The idler of a robot's rubber track sits on a square shank, which slides in this part 20 mm forward and 80 mm back from its working place. Distances run rearward from the idler's axle. A 45 mm square liner with a 50 mm square flange plugs the mouth at 159 mm, held by two M4 screws 10 mm further in and 22 mm apart. A second 45 mm liner travels on the shank. Each liner has a groove 1.5 mm deep for a weld bead, on the side away from the stop screw. A stop screw with a 13 mm head stands out of the shank's side at 313 mm and must end the forward travel. A spring, 42 mm in diameter, works inside against an end plate at 568 mm. The mouth takes up to 5.1 kN vertically; a post holds the part at 230 mm. Track horns pass 38 mm above the axle's height, and a plate lies 53 mm below it. Yearly need: 200, for muddy work.

Square liners call for a square bore, and stock tube of 50 × 50 × 2 mm has one of 46 mm, which also clears the spring. I saw S235 tube to 409 mm, the distance from mouth to end plate, and weld it in place.

The stop screw's head needs a slot. It is 115 mm long: 100 mm of travel, 13 mm of head and 2 mm to spare at the rear, where another stop acts first. Its front end, 127.5 mm from the mouth, catches the head. At 17 mm wide it clears the head by 2 mm on each side. The slot lies at mid-height in a side wall, where vertical bending stresses it least, and the tube's weld bead lies opposite.

The mouth's load bends the tube at the post by 5.1 kN × 71 mm, about 63 MPa. Slot and M4 threads are machined in one set-up.

The slot also lets in water, which without a drain could stand 14.5 mm deep round liner and spring. So the lower wall has two 8 mm holes, 36 and 391 mm from the mouth, one on each side of the travelling liner. They take a second set-up. At the front hole the mouth's load bends the tube by 5.1 kN × 36 mm, about 36 MPa in the weakened section and three times that, 107 MPa, at the hole's edge; S235 yields at 235 MPa. Each robot has a left and a right tube, both with the slot facing outward, so 100 of the 200 are drilled in the opposite wall. The program draws the left one; with SIDE at -1 it draws the right.

The part in CadQuery (millimetres):

```python
"""Guide tube. Its weld bead lies opposite the slot. Origin: the middle of its mouth, 159 mm behind the idler's axle; z runs rearward."""

import cadquery as cq

FORK = 6
THIN_WALL, THIN_R = 2, 3
YOKE = 70
SHANK_END = 303
TAKE_UP, SLACKEN = 20, 80  # the shank's travel, forward and back
NUT_T = 20
GUIDE = 50
BUSH_FLANGE = 3
BUSH_SCREW_AT = 10
BUSH_SCREW_SPAN = 22
GUIDE_START = YOKE + FORK + SLACKEN + BUSH_FLANGE
STOP_AT = SHANK_END + NUT_T / 2
STOP_SLOT = 17
STOP_HEAD = 13
RUN_OUT = 4
COLLAR_T = 6
SEAT_T = 5
SPRING_L = 150
GUIDE_DRAIN, GUIDE_DRAINS_AT = 8, (36, 391)  # one on each side of the travelling liner
SIDE = 1  # the left tube; -1 gives the right one, whose lower wall is the opposite one
COLLAR_AT = SHANK_END + NUT_T + SLACKEN + RUN_OUT
SPRING_AT = COLLAR_AT + COLLAR_T + SEAT_T
GUIDE_END = SPRING_AT + SPRING_L


def rounded_bar(width, height, radius, length):
    return cq.Workplane("XY").rect(width, height).extrude(length).edges("|Z").fillet(radius)


STOP_SLOT_L = TAKE_UP + SLACKEN + STOP_HEAD + 2
STOP_SLOT_AT = STOP_AT - TAKE_UP - STOP_HEAD / 2 + STOP_SLOT_L / 2 - GUIDE_START

guide_l = GUIDE_END - GUIDE_START
bore = GUIDE - 2 * THIN_WALL

stop_slot = (
    cq.Workplane("YZ")
    .center(0, STOP_SLOT_AT)
    .slot2D(STOP_SLOT_L, STOP_SLOT, 90)
    .extrude(GUIDE)
)
bush_screws = (
    cq.Workplane("YZ")
    .pushPoints([(-BUSH_SCREW_SPAN / 2, BUSH_SCREW_AT), (BUSH_SCREW_SPAN / 2, BUSH_SCREW_AT)])
    .circle(4 / 2)
    .extrude(GUIDE)
)
drains = (
    cq.Workplane("ZX")
    .pushPoints([(along, 0) for along in GUIDE_DRAINS_AT])
    .circle(GUIDE_DRAIN / 2)
    .extrude(SIDE * GUIDE)  # through the lower wall only
)

guide = (
    rounded_bar(GUIDE, GUIDE, THIN_R, guide_l)
    .cut(rounded_bar(bore, bore, THIN_R - THIN_WALL, guide_l))
    .cut(stop_slot)
    .cut(bush_screws)
    .cut(drains)
)

result = guide
```
